- Job: when a robot's waist overruns, a lug on the turning part hits this slide, which runs along a rod and squeezes a buffer. It must work both ways.
- Datum: rod axis at mid-travel; u towards the waist axis (200 mm away), v up.
- Rod: 25 mm, fixed, level.
- Buffers: a rubber tube 50 mm in diameter and 80 mm long on each side, in a round-bottomed trough of 33 mm radius, 198 mm long at the rod. They should be squeezed by about 1 mm each at rest.
- The trough is sunk in a flat top at v = 8.
- Lug: 24 mm wide, passing at u = 23 to 43, with its underside at v = 16. The turning body begins at v = 30.
- First contact about 171° from the lug's middle position.
- Blow: 40 kN along the rod at u = 33, v = 22; travel 30 mm.
- Dusty; rarely hit, but must survive. 200 a year.

The blow lands 33 mm to the side of the rod, so the slide needs a strong nose and must not turn.

C45, milled from a block, takes the load without heat treatment. The body is 40 mm long, which leaves the two tubes squeezed by about 1 mm each. A round belly of 27 mm radius pushes on them, though not over their full face: beyond u = 18 the ends are cut back to the nose, and there about 170 of each tube's 1,450 mm² has a gap of 7 mm behind it.

A bar 88 mm wide lies across the trough, 1.5 mm above the flat top on both sides, and so stops rotation. Its top is at v = 28: it overlaps the lug by 12 mm and clears the turning body by 2.

The nose is 26 mm wide. With the 24 mm lug, contact comes 25 mm from centre at a radius of 167, which is 171° round. It leaves the full-length body 18 mm from the rod's axis, where it is 48 mm high with the belly, and sees 40,000 × 15 / (48 × 26² / 6) = 111 MPa in bending. The blow also lies 18 mm above the middle of that section and twists it, which adds 40,000 × 18 / (0.24 × 48 × 26²) = 92 MPa of shear. Together that is √(111² + 3 × 92²) = 194 MPa; normalised C45 yields at 305, so the nose holds.

CAD program (OpenSCAD, mm):

```openscad
// Stop slide. The origin is the brief's datum; x runs away from the waist axis (x = -u), y is v, and z runs along the rod.

$fn = 96;
eps = 0.01;

LEAD_IN = 0.5;
BOX_HIGH = 120;
J1_STOP_Z = 112;
ROD_D = 25;
SLIDE_L = 40;
SLIDE_R = 27;
SLIDE_HALF = 44;
SLIDE_BLEND = 9;
SLIDE_NOSE = 26;
SLIDE_NOSE_TO = -18;
SLIDE_PLAY = 1.5;

// Points on an arc about (x, y), from angle a0 to a1.
function arc(x, y, r, a0, a1) =
    let (n = ceil($fn * abs(a1 - a0) / 360))
    [for (i = [0:n]) let (a = a0 + (a1 - a0) * i / n) [x + r * cos(a), y + r * sin(a)]];

// A through bore with a lead-in at both ends.
module bored(d, length, lead = LEAD_IN) {
    r = d / 2;
    h = length / 2;
    rotate_extrude()
        polygon([
            [0, -h - eps], [r + lead + eps, -h - eps], [r, -h + lead],
            [r, h - lead], [r + lead + eps, h + eps], [0, h + eps]
        ]);
}

// Across the rod: a belly between the tubes, and a bar over the flat top that keeps it from turning.
module slide_outline() {
    low = BOX_HIGH + SLIDE_PLAY - J1_STOP_Z;
    high = SLIDE_R + 1;
    corner = 2;
    big_corner = 10;

    // centre of the blend between belly and bar, and its direction from the rod
    blend_y = low - SLIDE_BLEND;
    blend_x = sqrt(pow(SLIDE_R + SLIDE_BLEND, 2) - pow(blend_y, 2));
    a = atan2(blend_y, blend_x);

    // the blends supply the end points of the belly
    belly = arc(0, 0, SLIDE_R, 180 - a, 360 + a);

    polygon(concat(
        [for (i = [1:len(belly) - 2]) belly[i]],
        arc(blend_x, blend_y, SLIDE_BLEND, 180 + a, 90),
        arc(SLIDE_HALF - corner, low + corner, corner, -90, 0),
        arc(SLIDE_HALF - big_corner, high - big_corner, big_corner, 0, 90),
        arc(-SLIDE_HALF + corner, high - corner, corner, 90, 180),
        arc(-SLIDE_HALF + corner, low + corner, corner, 180, 270),
        arc(-blend_x, blend_y, SLIDE_BLEND, 90, -a)
    ));
}

module stop_slide() {
    difference() {
        linear_extrude(height = SLIDE_L, center = true)
            slide_outline();

        // the nose, which the lug meets
        for (side = [0, 1])
            mirror([0, 0, side])
                translate([-SLIDE_HALF - eps, -SLIDE_HALF, SLIDE_NOSE / 2])
                    cube([SLIDE_NOSE_TO + SLIDE_HALF + eps, 2 * SLIDE_HALF, SLIDE_L]);

        bored(ROD_D, SLIDE_L);
    }
}

stop_slide();
```
